In our vise the screw pulls on a fixed nut inside the body. Datum: the screw's axis and a thrust face at the body's rear; "forward" is toward the user.

- Body: a dovetail slot runs forward from the thrust face. Its mouth is 22 mm wide, in a floor 39.5 mm below the axis; it is 13 mm deep with 60 degree flanks. The thrust face reaches down to 61 mm below the axis and is 52 mm wide.
- A stop pin stands 20.1 mm behind the thrust face.
- A moving slide covers everything above the floor. Its channel is 37 mm wide and reaches 25 mm above the axis.
- Screw: 7/8-6 Acme. Only between 72 and 136 mm forward is its thread present at every jaw position.

The screw pulls forward with 11.6 kN, and double that under abuse. The part goes in from the rear. Greased, some filings. 2,000 a year.

The pull acts 56 mm above the only place where the body can resist it, so the nut wants to tip with 11.6 kN × 56 mm = 650 N·m. The shorter the foot, the harder it pries at the dovetail. This one is 129 mm long, from the thrust face to the barrel's front.

- The heel is 20 mm thick and hangs behind the body. It bears below the slot on about 32 × 6.5 mm: 56 MPa. Its root has a 3 mm radius.
- A deep web joins heel and barrel. Its top is 15 mm below the axis, clear of the screw.
- The barrel is 56 mm long, 73 to 129 mm forward. Between its countersinks about 52 mm of thread carries 7 MPa.
- At 33 mm wide it clears the slide by 2 mm a side.

The heel's root is in tension, so the material is ductile iron. It is sand cast solid; then the dovetail is milled, and the bore drilled and threaded from it.

The part in CadQuery (millimetres):

```python
"""Main nut. A long dovetail foot against tipping, with a heel that bears on the rear of the body and a deep web between heel and barrel.

x counts forward from a point 29 mm ahead of the thrust face, z upward from the screw's axis."""

import math
import cadquery as cq

DRAFT = 1.5
PLAY = 0.2
SLIDE_H = 79
FLOOR_Z = -SLIDE_H / 2
DOVETAIL_NECK = 22
DOVETAIL_H = 13
DOVETAIL_ANGLE = 60
DOVETAIL_Z = FLOOR_Z - DOVETAIL_H
HEEL_X = -29
HEEL_Z = -59
HEEL_L = 20
HEEL_R = 3
PIVOT_X = 114
GAP = 20
NOSE_X = 86
PITCH = 25.4 / 6
THREAD_TIP = 1.6
THREAD_ANGLE = 29
SCREW_L = 309
WASHER_T = 2
SCREW_X = PIVOT_X + GAP + NOSE_X + WASHER_T
HANDLE_LEAN = 21
NUT_BORE, NUT_ROOT, NUT_MOUTH, NUT_W, NUT_X, NUT_L, NUT_TOE = 18, 22.7, 24, 33, 44, 56, 16
WEB_Z, SOLE_Z = -15, DOVETAIL_Z + HEEL_R
EASE, EASE_L = 0.2, 12  # the nut's flanks stand clear of the dovetail's open end
NUT_PHASE = NUT_X - (NUT_X - SCREW_X + SCREW_L - PITCH * (0.5 + HANDLE_LEAN / 360)) % PITCH


def acme_grooves(root_d, crest_d, start, length):
    """The thread's groove along x, a turn apiece; it crosses -z at x = start."""
    root, mouth = root_d / 2, crest_d / 2 + math.copysign(0.3, crest_d - root_d)
    wide = THREAD_TIP / 2 + abs(mouth - root) * math.tan(math.radians(THREAD_ANGLE / 2))
    turn = (
        cq.Workplane("XZ")
        .polyline([(root, THREAD_TIP / 2), (mouth, wide), (mouth, -wide), (root, -THREAD_TIP / 2)])
        .close()
        .sweep(cq.Wire.makeHelix(PITCH, PITCH, root), isFrenet=True)
        .rotate((0, 0, 0), (0, 1, 0), 90)
    )
    return cq.Workplane("XY").newObject(
        [turn.val().moved(cq.Location(cq.Vector(start + k * PITCH, 0, 0))) for k in range(-1, int(length / PITCH) + 2)]
    )


def nut_casting():
    rear, front, low = HEEL_X - HEEL_L - 2, NUT_X + NUT_L + 2, SOLE_Z - 2
    side = (
        cq.Workplane("XZ")
        .moveTo(rear, HEEL_Z)
        .lineTo(HEEL_X + 2, HEEL_Z)
        .lineTo(HEEL_X + 2, low - 2)
        .tangentArcPoint((2, 2))
        .lineTo(front, low)
        .lineTo(front, 20)
        .lineTo(NUT_X, 20)
        .lineTo(NUT_X, WEB_Z + 2.5)
        .tangentArcPoint((-2.5, -2.5))
        .lineTo(rear, WEB_Z)
        .close()
        .extrude(20, both=True, taper=DRAFT)
    )
    section = (
        cq.Workplane("YZ")
        .moveTo(-NUT_W / 2, -70)
        .lineTo(NUT_W / 2, -70)
        .lineTo(NUT_W / 2, 0)
        .threePointArc((0, NUT_W / 2), (-NUT_W / 2, 0))
        .close()
        .extrude(front, both=True)
    )
    return side.intersect(section)


front = NUT_X + NUT_L
machined = (
    cq.Workplane("XZ")
    .moveTo(HEEL_X - HEEL_L, -70)
    .lineTo(HEEL_X, -70)
    .lineTo(HEEL_X, SOLE_Z - HEEL_R)
    .tangentArcPoint((HEEL_R, HEEL_R))
    .lineTo(front, SOLE_Z)
    .lineTo(front, 30)
    .lineTo(HEEL_X - HEEL_L, 30)
    .close()
    .extrude(NUT_W, both=True)
)
part = nut_casting().intersect(machined)

for play, end in ((PLAY / 2, front), (EASE, HEEL_X + EASE_L)):
    neck = DOVETAIL_NECK / 2 - play
    toe_z = FLOOR_Z - (NUT_TOE - neck) * math.tan(math.radians(DOVETAIL_ANGLE))
    flank = (
        cq.Workplane("YZ", origin=(end, 0, 0))
        .polyline([(neck, FLOOR_Z), (NUT_TOE, toe_z), (NUT_TOE, -70), (NUT_W, -70), (NUT_W, FLOOR_Z)])
        .close()
        .extrude(HEEL_X - HEEL_L - end)
    )
    part = part.cut(flank).cut(flank.mirror("XZ"))

part = part.cut(cq.Workplane("YZ").circle(NUT_BORE / 2).extrude(front))
part = part.cut(acme_grooves(NUT_ROOT, NUT_BORE, NUT_PHASE, NUT_L + PITCH))
for x, inward in ((front, -1), (NUT_X, 1)):
    part = part.cut(
        cq.Workplane(obj=cq.Solid.makeCone(NUT_MOUTH / 2, 0, NUT_MOUTH / 2, cq.Vector(x, 0, 0), cq.Vector(inward, 0, 0)))
    )

result = part
```
